- The cap shuts in the grease of a robot's wrist bearing and holds the outer shaft seal.
- Datum: the machined face of the wrist casting, flat for 20 mm and more all round the bore.
- Bore in the casting: 140 mm. The bearing's outer ring lies 5 mm down in it. The inner ring ends level with the face, and a shim on it, 120 mm across, stands 1 proud.
- Shaft: 110 mm across, passes through and stands 14 proud of the face. Its last 6 mm are a cone that leads into the seal. It tilts 120° each way.
- Seal: 110 × 130 × 8, pressed in; its lip must run on the 110 mm shaft.
- A loose cable lies coiled over the cap, from 14 mm above the face. It winds up and opens as the shaft tilts.
- Washing water may reach the outside, and grease the inside.
- 400 a year.

The seal has to run true to the shaft, so the cap takes its centre from the bearing's own bore. A spigot of 139.8 dips 3 mm into it and stays 2 mm clear of the outer ring.

The part is a ring, so it's turned from hollow bar. About half of that still goes to chips, but solid bar would lose over two thirds. C45 is stiff enough for a thin seal seat, and zinc keeps the water off.

The seal sits in a 130 mm bore against a 2 mm lip, opened to 118 so that the shaft passes freely. The seal starts 2 above the face, to clear the shim, and is 8 wide, so with the 2 mm lip the cap rises 12. The seal is pressed in with its open side toward the grease: its own lip then runs about 4 above the face, well short of the shaft's cone, which starts at 8. Only a collar of 142 goes that high, with 6 mm of wall round the seal; the 172 mm flange is 8 thick. The cable coil then has 2 mm of air over the collar, but none over ordinary screw heads, which are 6 high and rise 14: the cable would chafe on them as it moves. So the screws have low heads, DIN 7984, which are 4 high, rise 12 and leave 2 mm as well. The rims are chamfered in case it sags.

Four M6 on a 156 mm circle hold the flange. It has no gasket, so a bead of liquid sealant inside the screws closes the joint to grease and water.

The model, in FreeCAD:

```python
"""Seal cap, turned about z. The casting's face lies at z = 138, and the cap rises from it toward +z."""

import FreeCAD as App
import Part
from FreeCAD import Vector

STOCK = 3
CLEARANCE = {3: 3.4, 4: 4.5, 5: 5.5, 6: 6.6, 8: 9, 10: 11, 12: 13.5, 16: 17.5, 24: 25}

TILT_BEARING = (100, 140, 25)
TRUNNION_SEAL = (110, 130, 8)
CABLE_JOINT = -138
SEAL_CAP_D, SEAL_CAP_T, SEAL_CAP_CIRCLE, SEAL_CAP_BACK = 172, 8, 156, 150

face = -CABLE_JOINT
low, top = face - 3, face + SEAL_CAP_T
chamfer = 0.5

# Corners (diameter, level) of the outside and of the bore, both from the low end up
spigot, boss = TILT_BEARING[1] - 0.2, 142
outside = [
    (spigot - 2 * chamfer, low),
    (spigot, low + chamfer),
    (spigot, face),
    (SEAL_CAP_D - 2 * chamfer, face),
    (SEAL_CAP_D, face + chamfer),
    (SEAL_CAP_D, top - chamfer),
    (SEAL_CAP_D - 2 * chamfer, top),
    (boss, top),
    (boss, SEAL_CAP_BACK - chamfer),
    (boss - 2 * chamfer, SEAL_CAP_BACK),
]

seat, lip = TRUNNION_SEAL[1], TRUNNION_SEAL[0] + 8
shoulder = SEAL_CAP_BACK - 2
inside = [
    (seat + 2 * chamfer, low),
    (seat, low + chamfer),
    (seat, shoulder),
    (lip + 2 * chamfer, shoulder),
    (lip, shoulder + chamfer),
    (lip, SEAL_CAP_BACK - chamfer),
    (lip + 2 * chamfer, SEAL_CAP_BACK),
]

points = [Vector(d / 2, 0, z) for d, z in outside + inside[::-1]]
profile = Part.Face(Part.makePolygon(points + points[:1]))
cap = profile.revolve(Vector(0, 0, 0), Vector(0, 0, 1), 360)

# M6 screws with low heads, DIN 7984: the cable moves just above them
hole = Part.makeCylinder(CLEARANCE[6] / 2, SEAL_CAP_T + 2 * STOCK, Vector(SEAL_CAP_CIRCLE / 2, 0, face - STOCK))
holes = [hole.rotated(Vector(0, 0, 0), Vector(0, 0, 1), angle) for angle in (45, 135, 225, 315)]

result = cap.cut(holes)
Part.show(result)
```
